Design the outer of two nested springs that cushion heel strike in a prosthetic foot. 3,000 are needed each year.

Positions are from the leg's axis (x = 0, heel positive) and the floor (z = 0).

- Top end: upper face clamped against a plane rising rearward at 45° through x = 7.5, z = 65.5. Up the slope from that point, M6 bolts pass at 0 (±11.5 mm across) and 25 (centre), and 4 mm locating dowels at 12 (±11.5 mm). The clamp ends at 33. Under the leaf, a 1 mm spacer parts it from the inner spring, whose outside lies 4.6 mm below the plane.
- Inside the C, the inner spring's outside is foremost at x = −8.9, where z = 33. The two must not touch there.
- Heel end: lies between a pad and a spacer, both ending near x = 55. The underside is flat at z = 4 from the tip to about x = 24. The spacer above is 41 mm wide, with its underside at z = 6.5.
- Pegs of 4.8 mm enter 0.8 mm from above and below at x = 43, ±9 mm.
- Another spring passes in front, at x = −27 where z = 34.
- Load: 675 N upward at x = 43, about once a second in walking; outdoors, wet.

Both ends lie behind or near the leg's axis, so a straight spring would be too short to give. I run the leaf forward from the clamp, round a C and back to the heel, which gains length in the same height. At its foremost point the C's outside is at x = −14, some 13 mm behind the other spring at that height. Its inside there is at x = −9.9, 1 mm in front of the inner spring. At heel strike about 32 N m bends the 31 mm of leaf between clamp and foremost point. At 100 GPa and 170 mm⁴ that moves this point back some 0.8 mm, and the inner spring moves the same way, so the gap stays open.

Carbon-epoxy laminate suits repeated bending. The leaf is 41 mm wide, 3.6 mm thick in the clamp, 3.8 mm at the front of the C and 2.5 mm at the flat heel, as the two faces there require. The worst section is where the lower limb enters the tight bend, 3.2 mm thick: 675 N × 44 mm = 29.7 N m on 69 mm³, or 430 MPa.

The outside bends first at 46 mm radius, then at 26 mm. Plies are injected with epoxy in a closed mould, and the edges trimmed. Holes are drilled 6.6 mm for bolts, 4.1 mm for the dowels and 5 mm for pegs.

The model, in CadQuery:

```python
"""Outer heel leaf."""

from math import cos, radians, sin
import cadquery as cq

SEAT_Z, SEAT_ANGLE = 73, 45
LEAF_W = 41
FORE_T, HEEL_T, CLAMP_GAP = 4.8, 3.6, 1
STACK_END = 33
FRONT_BOLTS, REAR_BOLT, DOWELS_AT, ROW_Y = 0, 25, 12, 11.5
BOLT_HOLE = 6.6
DOWEL_HOLE = 4.1
TIP_T = 2.5
TIP_GAP = 1
HEEL_X, HEEL_FLAT_X, HEEL_R, HEEL_PAD_T = 55, 25, 46, 2
HEEL_BEND_ANGLE = 35
HEEL_TAPER = 1.2
HEEL_PEG_X = 43
PEG_Y = 9
PEG_HOLE = 5
BASE_T = 2
RUN_OUT = 2  # how far a spring's side view runs past its rounded end
SEAT = cq.Plane(
    origin=(0, 0, SEAT_Z),
    xDir=(cos(radians(SEAT_ANGLE)), 0, sin(radians(SEAT_ANGLE))),
    normal=(-sin(radians(SEAT_ANGLE)), 0, cos(radians(SEAT_ANGLE))),
)
LAYERS = [FORE_T, CLAMP_GAP, FORE_T, HEEL_T, CLAMP_GAP, HEEL_T]
DEPTHS = [sum(LAYERS[:k]) for k in range(len(LAYERS) + 1)]
STACK_T = DEPTHS[-1]
TIPS = [0, TIP_T, TIP_T + TIP_GAP, 2 * TIP_T + TIP_GAP]
HEEL_Z = BASE_T + HEEL_PAD_T
BOLTS = [(FRONT_BOLTS, -ROW_Y), (FRONT_BOLTS, ROW_Y), (REAR_BOLT, 0)]
DOWELS = [(DOWELS_AT, -ROW_Y), (DOWELS_AT, ROW_Y)]


def down(angle):
    """From an arc's centre to its rim in the side view: straight down at 0, toward the heel as the angle grows."""
    return cq.Vector(sin(radians(angle)), -cos(radians(angle)))


def on_seat(along, depth):
    point = SEAT.toWorldCoords((along, 0, -depth))
    return cq.Vector(point.x, point.z)


def on_heel(height, angle):
    return cq.Vector(HEEL_FLAT_X, HEEL_Z + HEEL_R) + down(-angle) * (HEEL_Z + HEEL_R - height)


def heel_curve(height, end_angle):
    """The heel's flat, and the start of its bend."""
    bend = [on_heel(height, angle) for angle in (0, end_angle / 2, end_angle)]
    return [cq.Vector(HEEL_X + RUN_OUT, height), *bend]


def sweep_to_clamp(start, angle, end_angle, depth):
    """The arc that leaves start and runs tangent into the clamp at a depth, and the straight through the clamp."""
    normal = down(SEAT_ANGLE)
    radius = (on_seat(0, depth) - start).dot(normal) / (down(end_angle) - down(angle)).dot(normal)
    centre = start - down(angle) * radius
    middle, end = (centre + down(a) * radius for a in ((angle + end_angle) / 2, end_angle))
    return [middle, end, on_seat(STACK_END + RUN_OUT, depth)]


def heel_face(k):
    """Points along face k of the heel pair, counted from the outside of the C."""
    sooner = HEEL_TAPER * (-1, 0, 0, 1)[k]
    tip = [point + cq.Vector(sooner, 0) for point in heel_curve(HEEL_Z + TIPS[k], HEEL_BEND_ANGLE)]
    points = tip + sweep_to_clamp(tip[-1], -HEEL_BEND_ANGLE, SEAT_ANGLE - 180, DEPTHS[3 + k])
    return [(point.x, point.y) for point in points]


def end_trim(plane, tip, width=LEAF_W):
    """What is taken off to leave a half-round end at x = tip."""
    return (
        cq.Workplane(plane)
        .moveTo(tip - width / 2, width / 2)
        .threePointArc((tip, 0), (tip - width / 2, -width / 2))
        .lineTo(tip - width / 2, -width)
        .lineTo(tip + width / 2, -width)
        .lineTo(tip + width / 2, width)
        .lineTo(tip - width / 2, width)
        .close()
    )


def seat_holes(places, diameter):
    return (
        cq.Workplane(SEAT)
        .pushPoints(places)
        .circle(diameter / 2)
        .extrude(STACK_T + RUN_OUT, both=True)
    )


one = heel_face(0)
other = heel_face(1)
pegs = [(HEEL_PEG_X, -PEG_Y), (HEEL_PEG_X, PEG_Y)]

# The band between two faces.
leaf = (
    cq.Workplane("XZ")
    .moveTo(*one[0])
    .lineTo(*one[1])
    .threePointArc(one[2], one[3])
    .threePointArc(one[4], one[5])
    .lineTo(*one[6])
    .lineTo(*other[6])
    .lineTo(*other[5])
    .threePointArc(other[4], other[3])
    .threePointArc(other[2], other[1])
    .lineTo(*other[0])
    .close()
    .extrude(LEAF_W / 2, both=True)
)

peg_holes = cq.Workplane("XY").pushPoints(pegs).circle(PEG_HOLE / 2).extrude(LEAF_W / 2)

result = (
    leaf
    .cut(end_trim(cq.Plane.XY(), HEEL_X).extrude(LEAF_W / 2))
    .cut(end_trim(SEAT, STACK_END).extrude(STACK_T + RUN_OUT, both=True))
    .cut(seat_holes(BOLTS, BOLT_HOLE))
    .cut(seat_holes(DOWELS, DOWEL_HOLE))
    .cut(peg_holes)
)
```
